- Guides a focusing lens tube and closes the front of a barrel.
- Datum: the barrel's front face, z = 0, with z forward.
- Barrel: 76 mm outside; female M68×1, 8 mm long plus a 2 mm relief; then a 66 mm bore back to a lip at z = −22. The threaded joint is wetted with thread-locking adhesive.
- Lens tube: 49.9 mm smooth, with a rear flange 57.9 mm across and 6.5 mm long. The flange carries a six-start male thread, Tr58×12 (P2), with its root at 55.7 mm. It starts against the lip and must travel 15 mm forward to a stop.
- A 49.5 × 1.5 mm O-ring gives the tube an even drag.
- Loads: 200 N sideways on the tube at z = 80 when extended; 5 N·m on the tube at its stop.
- Greased, indoors, warm. Visible to the user.
- 3,000 pieces a year.

Guide bore, drag groove, mounting thread and focus thread must all be coaxial, so they are cut in one chucking from 6061 tube. The collar is anodised.

The flange starts at z = −22 and is 6.5 mm long. After 15 mm of travel its front is at z = −0.5, so the collar's inner wall stands there as the stop. Ahead of it a 50 mm bore guides the tube for 5 mm. The groove in this bore is 52.5 mm across and leaves 1.3 mm for the 1.5 mm cord, a squeeze of 13%: enough for drag, light enough to turn.

The 63 mm sleeve runs back to z = −21.5, just clear of the lip. Its six grooves are chased start by start to 58 mm, so the flange's crests run in them with 0.1 mm of play. A 2.5 mm relief lets the tool out.

Both threads are right-hand, so 5 N·m on the tube at its front stop turns the collar the way it unscrews from the barrel. The thread-locking adhesive must hold it: over 5.4 mm of M68 thread that is a shear of only 0.13 N/mm². Don't fit the collar dry.

At full extension the guided length is only 11.5 mm, and 200 N sideways loads it with over 1 kN. That is the place to test. The front is a shallow cone with four fine steps at each edge.

The part in CadQuery (millimetres):

```python
"""Collar."""

from math import radians, tan
import cadquery as cq

COLLAR_THREAD = (68, 1, 2)  # metric fine: diameter, pitch and the width of its relief groove
THREAD_L = 8  # of the joint with the barrel
EDGE = 0.3
GATE_D = 76
COLLAR_RIM, COLLAR_L, TERRACES, TERRACE_W = 1, 4.5, 4, 0.75
SLEEVE_D, SLEEVE_L, GUIDE_Z = 63, 21.5, -0.5
DRAG_GROOVE_D = 52.5
DRAG_GROOVE_W = 2
DRAG_Z = 2
HELIX_D, HELIX_PITCH, HELIX_STARTS, HELIX_ANGLE = 58, 2, 6, 30
HELIX_BORE = 56
HELIX_TIP = 0.75
HELIX_RELIEF = 2.5
HELIX_CHAMFER = 0.9
TUBE_D = 50
HELIX_LEAD, HELIX_END = HELIX_STARTS * HELIX_PITCH, GUIDE_Z - HELIX_RELIEF / 2


def spigot(thread, shoulder, end):
    """The profile, from its end up, of an outside thread with its relief at the shoulder and its chamfer at the end."""
    d, pitch, relief = thread
    c = 0.6 * pitch
    r, neck = d / 2, (d - 1.5 * pitch) / 2
    return [(r - c, end), (r, end + c), (r, shoulder - relief), (neck, shoulder - relief), (neck, shoulder)]


def helicoid(body, root_d, crest_d, end):
    """Cuts the helicoid's grooves, for two turns up to that z."""
    depth = 1.1 * (crest_d - root_d) / 2
    mouth = HELIX_TIP + 2 * abs(depth) * tan(radians(HELIX_ANGLE / 2))
    r = root_d / 2
    turn = (
        cq.Workplane("XZ")
        .polyline([(r, -HELIX_TIP / 2), (r + depth, -mouth / 2), (r + depth, mouth / 2), (r, HELIX_TIP / 2)])
        .close()
        .sweep(cq.Workplane(obj=cq.Wire.makeHelix(HELIX_LEAD, HELIX_LEAD, r)), isFrenet=True)
    )
    for i in (1, 2):
        for start in range(HELIX_STARTS):
            groove = turn.rotate((0, 0, 0), (0, 0, 1), start * 360 / HELIX_STARTS)
            body = body.cut(groove.translate((0, 0, end - i * HELIX_LEAD)))
    return body


outer, inner = GATE_D / 2 - EDGE, TUBE_D / 2 + 2 * EDGE
rise = (COLLAR_L - COLLAR_RIM) / (outer - inner) * TERRACE_W


def terraces(r, z):
    return [(r - (i + k) * TERRACE_W, z + (i + 1) * rise) for i in range(TERRACES) for k in (0, 1)]


# a cone with a band of fine rings at each edge
band = (inner + TERRACES * TERRACE_W, COLLAR_L - TERRACES * rise)
flange = [
    (GATE_D / 2, 0),
    (GATE_D / 2, COLLAR_RIM - EDGE),
    (outer, COLLAR_RIM),
    *terraces(outer, COLLAR_RIM),
    band,
    *terraces(*band)[:-1],  # the last ring runs on to the bore
]

# down the bore, with the drag groove and the helicoid's relief
bore = [
    (TUBE_D / 2 + EDGE, COLLAR_L),
    (TUBE_D / 2, COLLAR_L - EDGE),
    (TUBE_D / 2, DRAG_Z + DRAG_GROOVE_W / 2),
    (DRAG_GROOVE_D / 2, DRAG_Z + DRAG_GROOVE_W / 2),
    (DRAG_GROOVE_D / 2, DRAG_Z - DRAG_GROOVE_W / 2),
    (TUBE_D / 2, DRAG_Z - DRAG_GROOVE_W / 2),
    (TUBE_D / 2, GUIDE_Z + EDGE),
    (TUBE_D / 2 + EDGE, GUIDE_Z),
    (HELIX_D / 2 + EDGE, GUIDE_Z),
    (HELIX_D / 2 + EDGE, GUIDE_Z - HELIX_RELIEF),
    (HELIX_BORE / 2, GUIDE_Z - HELIX_RELIEF),
    (HELIX_BORE / 2, -SLEEVE_L + HELIX_CHAMFER),
    (HELIX_BORE / 2 + HELIX_CHAMFER, -SLEEVE_L),
]

sleeve = [
    (SLEEVE_D / 2 - EDGE, -SLEEVE_L),
    (SLEEVE_D / 2, -SLEEVE_L + EDGE),
    (SLEEVE_D / 2, -THREAD_L),
]

collar = (
    cq.Workplane("XZ")
    .polyline(flange + bore + sleeve + spigot(COLLAR_THREAD, 0, -THREAD_L))
    .close()
    .revolve(360, (0, 0, 0), (0, 1, 0))
)
collar = helicoid(collar, HELIX_D, HELIX_BORE, HELIX_END)

result = collar
```
